The frame of one heating element in a braking resistor; 4,000 a year. Everything is measured from the element's centre.

- Ceramic saddles ride on its two long edges, five in a row, 332.5 long within 1%. Their slots are 2.3 wide, with the floor 30 from the centre, front and rear.
- Live wire at up to 840 V crosses both faces, about 10 from the mid-plane. Its end bands lie at heights ±156. Keep 8 mm of air.
- On the outer side, a live strip runs down past the lower end.
- A ceramic cap, 30 wide and 339 long, stands in front from 43 to 59. It has 3.6 bores at ±11.3, 55.3 forward.
- The chassis panel is 65 behind, with M4 studs at 0 and 14 inward, heights ±180.5.

The frame runs perhaps 240 K hotter than the panel, and must not strain its fixings.

Heat growth leads here. I take ferritic 430, which grows less than 304, yet 361 mm between studs still gains 361 x 10.4e-6 x 240 = 0.9 mm. So one end flange is slit from the spine and stays joined over only 12 mm. It bends as a leaf when the spine grows.

The spine is 2 mm sheet, 60 wide, which fits the saddles' slots. In front, shoulders 336 apart leave 3.5 for the saddles' scatter; behind, the slit leaves 2 more. The flanges lie at ±170, 11 mm from the bands. Beside the spine they point inward only, so the live strip passes freely on the other side.

Each flange has a foot behind, with two 5 mm holes for the studs, and a shelf in front for the cap. The shelves are tapped M3 for screws that enter the cap's bores.

The blank is laser cut, folded on short tools, then tapped.

CAD program (OpenSCAD, mm):

```openscad
// Carrier. Spine of an element; the flange at each end has a foot behind and a shelf for the cap in front

$fn = 96;

HEAVY = 2;
M3 = 3;
PANEL_Y = 140;
ELEMENT_Y = 75;
CAP_W = 30;
CAP_D = 16;
CAP_L = 339;
CAP_PLAY = 1;
CAP_EDGE = 3.7;
SHELF_D = 9;
SPAN = 86;
SLOT_FLOOR = 13;
SHOULDER = 2.5;
FLANGE_W = 22;
FLANGE_ROOT = 12;
FOOT_W = 28;
FOOT_D = 14;
FOOT_H = 16;
FOOT_EDGE = 5.5;
FOOT_PITCH = 14;
FOOT_HOLE = 5;
SIDES = [-1, 1];
FLANGE_Z = (CAP_L + CAP_PLAY) / 2;
SEAT_Y = SPAN / 2 - SLOT_FLOOR;
SEAT_Z = FLANGE_Z - HEAVY;
CAP_BORES = [for (s = SIDES) [s * (CAP_W / 2 - CAP_EDGE), CAP_EDGE - CAP_D]];
FLANGE_X = FLANGE_W - HEAVY / 2;
FLAT_W = FLANGE_W - 2 * HEAVY;
FOOT_X = FLANGE_X - FOOT_W / 2;
FOOT_Y = PANEL_Y - ELEMENT_Y;
FOOT_Z = FLANGE_Z + FOOT_H - FOOT_EDGE;
FOOT_HOLES = [for (s = SIDES) [FOOT_X + s * FOOT_PITCH / 2, FOOT_Z]];

m = HEAVY / 2;
edge = SEAT_Y + SHOULDER;
tip = -SPAN / 2 - CAP_D;
inner = FLANGE_X - FLAT_W;
heel = FOOT_Y - FOOT_D;
eps = 0.125;

function arc(c, r, from, to, steps = 24) =
    [for (i = [0 : steps])
        let (a = from + (to - from) * i / steps)
        [c + r * cos(a), c + r * sin(a)]];

// Section of a folded sheet, its outer corner at the origin, its legs a along x and b along y.
module folded(t, a, b) {
    polygon(concat(
        [[a, 0], [a, t]],
        arc(2 * t, t, 270, 180),
        b > 2 * t ? [[t, b], [0, b]] : [],
        arc(2 * t, 2 * t, 180, 270)
    ));
}

module shelf() {
    difference() {
        polygon([
            [FLANGE_X, heel], [inner, heel], [inner, tip + SHELF_D], [-CAP_W / 2, tip + SHELF_D],
            [-CAP_W / 2, tip], [CAP_W / 2, tip], [CAP_W / 2, -edge], [FLANGE_X, -edge]
        ]);
        for (p = CAP_BORES)
            translate([p[0], p[1] - SPAN / 2])
                circle(d = M3);
    }
}

module foot() {
    difference() {
        translate([FOOT_X, FOOT_Y, FLANGE_Z])
            rotate([90, 0, -90])
                linear_extrude(height = FOOT_W, center = true)
                    folded(HEAVY, FOOT_D, FOOT_H);
        for (p = FOOT_HOLES)
            translate([p[0], FOOT_Y + eps, p[1]])
                rotate([90, 0, 0])
                    cylinder(d = FOOT_HOLE, h = HEAVY + 2 * eps);
    }
}

module flange() {
    translate([-m, 0, FLANGE_Z + HEAVY])
        rotate([-90, 0, 0])
            linear_extrude(height = 2 * edge, center = true)
                folded(HEAVY, FLANGE_W, FLANGE_Z + HEAVY - SEAT_Z);
    translate([0, 0, FLANGE_Z])
        linear_extrude(height = HEAVY)
            shelf();
    foot();
}

module carrier() {
    cube([HEAVY, 2 * SEAT_Y, 2 * SEAT_Z], center = true);
    // Slit from the spine, one flange is a leaf that gives as the hot spine grows by 1.
    difference() {
        flange();
        translate([-m - eps, FLANGE_ROOT - edge, SEAT_Z - eps])
            cube([2 * HEAVY + eps, 2 * edge - FLANGE_ROOT + eps, FOOT_H + eps]);
    }
    mirror([0, 0, 1])
        flange();
}

carrier();
```
